This ram guides the top of a circuit breaker's closing spring and passes its push, 535 N rising to 0.96 kN over 36 mm, to a roller 30 mm long on a lever. Measured upward from the spring's lower seat, a fixed guide tube of 14 mm bore and 28 mm outside runs from -8 to 70 mm, the spring (43 mm outside, wire 5 mm) ends at 111 mm when extended, and the roller's underside is at 117 mm, crossing from 4.5 mm on one side of the spring's axis to 5.4 mm on the other. The lever's two plates pass 20 mm either side of the axis, fitters must be able to hold the spring short from below through the tube with up to 1 kN, and 20,000 rams a year have to last 8,000 strokes on their first grease.

The ram is a long stem with a flat head, like a large nail, so I head it from 42CrMo4 wire.

The head fills the 6 mm between spring and roller. Its 39 mm diameter leaves 0.5 mm to each lever plate and still reaches past the middle of the spring's wire, at 38 mm. Below it a collar, 32 mm across and 3 mm thick, keeps the end coil central. Inside the spring's 33 mm it leaves 0.5 mm all round, so the middle of the wire gets no further out than the head's rim; a collar of 28 mm, like the tube, would leave 2.5 mm and let it creep 2 mm outside the head. The collar's root radius is 0.4 mm, less than that play, so a centred coil lies clear of it; the stem's root, which takes the bending, has 0.8 mm. At full stroke the collar stops about 2 mm above the tube.

The roller pushes off centre, so the stem must resist tilting. It is 13.94 mm in diameter and reaches 86 mm below the spring's upper seat, which leaves 45 mm in the tube even with the spring extended. There 535 N at 4.5 mm makes 2.4 N m, or some 50 N at each end of the guide.

An M8 thread 14 mm deep in the stem's foot takes a draw bolt for assembly. After tapping, the ram is hardened to 48 HRC and its stem ground to slide.

CAD program (build123d, mm):

```python
"""Spring ram, head up. z = 0 is the spring's upper seat, 111 mm above its lower seat when the spring is extended.

A draw bolt in the ram's thread holds the spring short during assembly."""

from build123d import *

PLAY = 0.06  # running fits, off the shaft
LEVER_X = 20
RAM_D = 14
RAM_HEAD = 6
COLLAR_D = 32  # leaves the spring's end coil 0.5 all round
RAM_LENGTH = 86
DRAW_BOLT = (8, 14)


def level(z=0, way=1):
    return Plane(origin=(0, 0, z), x_dir=(1, 0, 0), z_dir=(0, 0, way))


def discs(plane, d, *centres):
    with BuildSketch(plane) as sketch:
        with Locations(*[(u, sum(plane.y_dir) * v) for u, v in centres or [(0, 0)]]):
            Circle(d / 2)
    return sketch.sketch


def steps(start, *lengths, bore=0):
    """Half the section of a turned piece along z: from start, each (diameter, up to z) in turn."""
    with BuildSketch(Plane.XZ) as sketch:
        for d, end in lengths:
            with Locations((bore / 2, start)):
                Rectangle((d - bore) / 2, end - start, align=Align.MIN)
            start = end
    return sketch.sketch


def end_rims(piece):
    """The outer edges of a turned piece's two ends."""
    ends = piece.faces().sort_by(Axis.Z)
    return ends[0].outer_wire().edges() + ends[-1].outer_wire().edges()


def roots(piece):
    """The inner edges of a turned piece's shoulders."""
    return [shoulder.inner_wires()[0].edge() for shoulder in piece.faces().filter_by(Plane.XY).sort_by(Axis.Z)[1:-1]]


tapped = True

with BuildPart() as ram:
    revolve(steps(-RAM_LENGTH, (RAM_D - PLAY, -3), (COLLAR_D, 0), (2 * LEVER_X - 1, RAM_HEAD)))
    chamfer(end_rims(ram), 0.8)
    fillet(roots(ram)[0], 0.8)
    fillet(roots(ram)[1], 0.4)  # less than the end coil's play
    if tapped:
        extrude(discs(level(-RAM_LENGTH), DRAW_BOLT[0]), DRAW_BOLT[1], mode=Mode.SUBTRACT)

result = ram.part
```
